A power terminal presses a wire against the back of a copper bar. This part carries the wire and is drawn forwards by an M4 screw whose tip bears on the bar. Datum: the screw's axis on the bar's front face.

- Bar: 6.5 mm wide, 2 mm thick.
- Wires of 1 to 10 mm², up to 5.1 mm across, arrive along the bar through an opening 5.4 mm wide that reaches 7.3 mm behind the datum.
- Posts guide the part from 7.75 mm on the inner side to 4.75 mm on the wire side. Side walls are 12.5 mm apart.
- The outer post has a slot, at least 5.6 mm wide, reaching 8.4 mm from the axis and 16 mm behind the datum.
- With the clamp partly closed, no wire may slip in behind it.
- Tightening torque 2.5 N·m. 120,000 a year.

At 2.5 N·m an M4 screw pulls with about 2.5 / (0.2 x 0.004) = 3100 N. I fold one strip of 2 mm steel round the bar and lap its ends at the front. The thread then runs through both layers, about 5.7 pitches, where one layer would give fewer than three.

The cage is 12 mm wide and 12 mm long, with 8 mm inside for the 6.5 mm bar. Fully open, its floor lies 5.5 mm behind the bar, enough for the thickest wire.

With its ends taken as fixed, the floor bends under 3100 N x 10 mm / 8, on a section of 8 mm³: about 480 MPa. Soft DC01 would yield, so the cage is case-hardened after tapping, then zinc plated and baked.

A 5 mm wide tongue runs from the floor into the post's slot and turns backwards. When the cage has moved its full 5.5 mm, the tongue still covers the back edge of the opening, so a wire cannot pass behind the floor.

The part in CadQuery (millimetres):

```python
"""Clamp cage. One strip folded round the bar; its lapped ends carry the M4 thread, and a guard shuts the entry behind its floor. The origin lies on the bar's face."""

import cadquery as cq

CLAMP_Y = 125
CAGE_W, CAGE_Y, CAGE_T, CAGE_R, CAGE_OPEN, CAGE_LAP = 12, (-7.5, 4.5), 2, 1, 5.5, 0.05  # for 10 mm2 at 2.5 Nm
MOUTH = 130
GUARD_W = 5
GUARD_H = 6.5
BAR_T = 2

t, r, big = CAGE_T, CAGE_R, CAGE_R + CAGE_T
out, inside, floor, lap, guard = CAGE_W / 2, CAGE_W / 2 - t, -BAR_T - CAGE_OPEN, t + CAGE_LAP, MOUTH - CLAMP_Y + r


def inner_bend(edge):
    """The strip's inner corners, without the free end of the upper lap."""
    c = edge.Center()
    return abs(abs(c.x) - inside) < 0.01 and (c.x > 0 or c.z < t / 2)


strip = (
    cq.Workplane("XZ", origin=(0, CAGE_Y[1], 0))
    .polyline([(inside - r, 0), (-inside, 0), (-inside, floor), (inside, floor), (inside, lap), (-inside, lap), (-inside, lap + t),
               (out, lap + t), (out, floor - t), (-out, floor - t), (-out, t), (inside - r, t)])
    .close()
    .extrude(CAGE_Y[1] - CAGE_Y[0])
    .edges("|Y").edges("<X or >X").fillet(big)
    .edges("|Y").filter(inner_bend).fillet(r)
)

guard_strip = (
    cq.Workplane("YZ")
    .polyline([(0, floor), (guard + t, floor), (guard + t, floor - GUARD_H), (guard, floor - GUARD_H), (guard, floor - t), (0, floor - t)])
    .close()
    .extrude(GUARD_W / 2, both=True)
    .edges("|X").edges(">Y").edges(">Z").fillet(big)
    .edges("|X").edges(">>Y[-2]").edges(">Z").fillet(r)
)

thread = cq.Workplane("XY").circle(4 / 2).extrude(lap + t)

result = strip.union(guard_strip).cut(thread)
```
